A carriage foot has ball return passages that are open underneath; this part closes them and holds the parts at the foot's ends. Datum: middle of the foot, on the face that the part seats against.
- Passages 4.5 wide run at y = ±7.75, inside a seat 20 wide and 93 long.
- Beyond each end of the seat is a slot 8 long and 30.5 wide with a moulded return cap in it. Each cap has a peg, 3 in diameter and 2 long, at x = ±50.5, and needs holding in.
- Four legs of 0.8 mm wire come down at x = ±52.86, y = ±14.04 and reach 1.75 past the seat. They must be located and supported.
- M3 threads in the foot at x = 0 and ±38.5.
- The channel floor passes 3.25 below the seat; nothing may touch it.
- Unloaded 4 mm balls roll over the part at up to 0.5 m/s, half the carriage's speed, in grease.
- Quantity: 1,000 a year.

Balls roll on this plate but do not load it, so it can be plastic. Acetal slides well and is quiet. The shape is flat, so I cut it by laser from 2.5 mm sheet, then drill and countersink it, which saves the cost of a mould.

At 2.5 thick it leaves 0.75 to the channel floor. The screws must not stand proud, hence 90° countersinks for M3. The outline is a long H: 19.4 wide along the seat, with 0.3 play on each side, and 30.5 wide at the ends, where it covers the caps. It is 108.4 long, 0.3 short of each slot's end.

Holes of 3.15 take the cap pegs and so locate the caps. The wire legs stand in blind holes of 0.85, 1.75 deep. The floors of these holes stop the wires from dropping out, which through holes would not do.

The model, in CadQuery:

```python
"""Upper keeper, drawn upside down: z = 0 is the face with the countersinks, and the face that meets the foot is at z = -2.5."""

import cadquery as cq
from math import cos, radians, sin

CLEARANCE = {2.5: 2.9, 3: 3.4, 4: 4.5, 5: 5.5, 6: 6.6}
SUNK_HEAD = 6.72  # ISO 10642 M3
BALL = 4  # graded in steps of 1 um, which sets the preload of each row
BALL_PLAY = 0.5  # in the return passages
FOOT_GAP = 1  # between a foot and each wall of its channel
TURN_R = 4  # of the ball path in a return cap
PASSAGE = BALL + BALL_PLAY
CAP_L = 8
WIRE_D, WIRE_WRAP, WIRE_BEND, WIRE_LEG, WIRE_HOLE = 0.8, 60, 1.2, 2.8, 0.85  # ball retainer; it follows each turn for so many degrees
WIRE_R, WIRE_SUNK = TURN_R + (PASSAGE + WIRE_D) / 2, WIRE_BEND + WIRE_LEG - PASSAGE / 2
CAP_PEG = 3
PEG_PLAY = 0.15
TOE_T = 2.5
KEEPER_T, KEEPER_PLAY = 2.5, 0.3
KEEPER_SCREW_INSET = 8


class Slide:
    """The sizes in which the two axes differ."""

    def __init__(self, width, rib, bed, carriage_l):
        self.width = width
        self.rib = rib
        self.bed = bed
        self.carriage_l = carriage_l

    inner = property(lambda s: s.bed / 2 + s.rib)
    outer = property(lambda s: s.width / 2 - s.rib)
    channel = property(lambda s: s.outer - s.inner)
    race_l = property(lambda s: s.carriage_l - 2 * (TOE_T + CAP_L))
    turn_y = property(lambda s: s.channel / 2 - FOOT_GAP / 2 - TURN_R)
    keeper_w = property(lambda s: 2 * (s.turn_y - TURN_R) + PASSAGE)
    keeper_xs = property(lambda s: [k * (s.race_l / 2 - KEEPER_SCREW_INSET) for k in (-1, 0, 1)])


UPPER = Slide(width=140, rib=9, bed=39, carriage_l=114)


def retainer_leg(s):
    """Where a ball retainer's leg stands, from the middle of its circuit."""
    wrap = radians(WIRE_WRAP)
    return s.race_l / 2 + WIRE_R * sin(wrap) + WIRE_BEND * cos(wrap), WIRE_R * cos(wrap) - WIRE_BEND * sin(wrap)


def retainer_holes(s):
    x, y = retainer_leg(s)
    return [(k * x, j * (s.turn_y + y)) for k in (-1, 1) for j in (-1, 1)]


def keeper_outline(s):
    """Corners of the keeper, counter-clockwise."""
    waist, wide = s.keeper_w / 2 - KEEPER_PLAY, s.channel / 2 - FOOT_GAP
    inner, end = s.race_l / 2 + KEEPER_PLAY, s.race_l / 2 + CAP_L - KEEPER_PLAY
    half = [(inner, -waist), (inner, -wide), (end, -wide), (end, wide), (inner, wide), (inner, waist)]
    return half + [(-x, -y) for x, y in half]


s = UPPER

plate = (
    cq.Workplane("XY")
    .polyline(keeper_outline(s))
    .close()
    .rarray(s.race_l + CAP_L, 1, 2, 1)
    .circle((CAP_PEG + PEG_PLAY) / 2)
    .extrude(-KEEPER_T)
)
plate = (
    plate.faces("<Z")
    .workplane(origin=(0, 0, 0))
    .pushPoints(retainer_holes(s))  # the caps hold the retainers' legs on the floors of these holes
    .hole(WIRE_HOLE, WIRE_SUNK)
)
plate = (
    plate.faces(">Z")
    .workplane(origin=(0, 0, 0))
    .pushPoints([(x, 0) for x in s.keeper_xs])
    .cskHole(CLEARANCE[3], SUNK_HEAD, 90)
)

result = plate
```
